Both ends of each heater half in a split tube furnace must be closed round a 50 ±0.5 mm quartz tube, at up to 1,100 °C for days, which takes 1,200 pieces a year at four a furnace. Coils at 1,150 °C end 0.5 mm from the piece's face. The chamber wall it sits on has a 75 mm bore and six 8.5 mm channels on a 45 mm radius, whose upper ends stay open until the heating coils are in; the liner round it is a half octagon 160 mm across flats, and strips press on a bevel from 1.5 mm behind the parting plane at 72 mm from the axis to 3 mm at 79 mm. Measured from the chamber wall's end, the casing cap's lip, 1 to 2.5 mm behind the plane, and its half-round collar, 64 mm inside and 67 mm outside, both begin at 40 mm and the cap's plate at 58.5 mm; at the bottom, lip and collar carry the heater half's 11 N.

The coils go in from above, so the upper end has to be a separate piece, cemented on afterwards. The lower end takes the same piece. It is milled from alumina fibre board, which insulates, stands the heat and needs no mould.

The bore is 52 mm. That leaves 0.75 mm round the thickest tube, so little hot air escapes, and the solid face covers the coil channels.

The block is 50 mm long. Over its last 10 mm the front is cut back 3 mm and the bore opens to a 34 mm radius, which clears the cap's lip and collar by 0.5 mm. The fibre thus reaches behind the lip and can't tip forward when the door is open.

The shoulder left at 40 mm is also the heater's foot at the bottom end. Lip and collar together give about 270 mm² of edge, so 11 N presses with 0.04 MPa.

Left and right are symmetrical, and one shape turned round fits all four ends.

The model, in OpenSCAD:

```openscad
// Neck block. Shuts an end of the chamber and of its channels, and is stepped to pass behind the cap's lip. A piece of its own
// Drawn as an upper end: z = 0 is the middle of the hot zone, so the chamber wall's end is at z = 100; y = 0 is the parting plane.

$fn = 96;

SHEET = 1.5;  // thickness of the cap's lip and collar
BODY_W = 260;
GAP = 1;  // from the parting plane to the casing; only the fibre faces meet
NOTCH_D = 64;  // round the tube
OPENING_H = 280;  // between the lips of the caps
FIBRE_R = 80;  // half an octagon, to its flats
FIBRE_H = 300;  // its ends reach behind the lips of the caps
ZONE_H = 200;
NECK_D = 52;
NECK_STEP = SHEET + 0.5;  // clears the cap's lip and collar
HEATER_DROP = (FIBRE_H - OPENING_H) / 2 + 0.5;  // with the bottom cap off, the heater sinks clear of the top cap's lip
STRIP_IN = 72;
STRIP_CREASE = 79;
STRIP_LIP = 1.5;
STRIP_Y = 3;
FIBRE_SLOPE = (STRIP_Y - STRIP_LIP) / (STRIP_CREASE - STRIP_IN);  // bevel under the lips
FIBRE_LAND = STRIP_CREASE - STRIP_Y / FIBRE_SLOPE;
FIBRE_FILLET = 2;

// Corners of the heater's outline, from right to left.
function half_octagon(flat) =
    let (short = flat * tan(22.5))
    [[flat, short], [short, flat], [-short, flat], [-flat, short]];

// Half an octagon, bevelled under the lips of the cover strips.
module fibre_section(bore) {
    start = FIBRE_SLOPE * (FIBRE_R - FIBRE_LAND);
    difference() {
        hull() {
            polygon([[FIBRE_LAND, 0], [FIBRE_R, start], [-FIBRE_R, start], [-FIBRE_LAND, 0]]);
            for (corner = half_octagon(FIBRE_R - FIBRE_FILLET))
                translate(corner) circle(r = FIBRE_FILLET);
        }
        circle(d = bore);
    }
}

module block() {
    difference() {
        translate([0, 0, ZONE_H / 2])
            linear_extrude(height = (FIBRE_H - ZONE_H) / 2)
                fibre_section(NECK_D);
        translate([0, 0, OPENING_H / 2])
            linear_extrude(height = HEATER_DROP) {
                square([BODY_W, 2 * (GAP + NECK_STEP)], center = true);
                circle(r = NOTCH_D / 2 + NECK_STEP);
            }
    }
}

block();
```
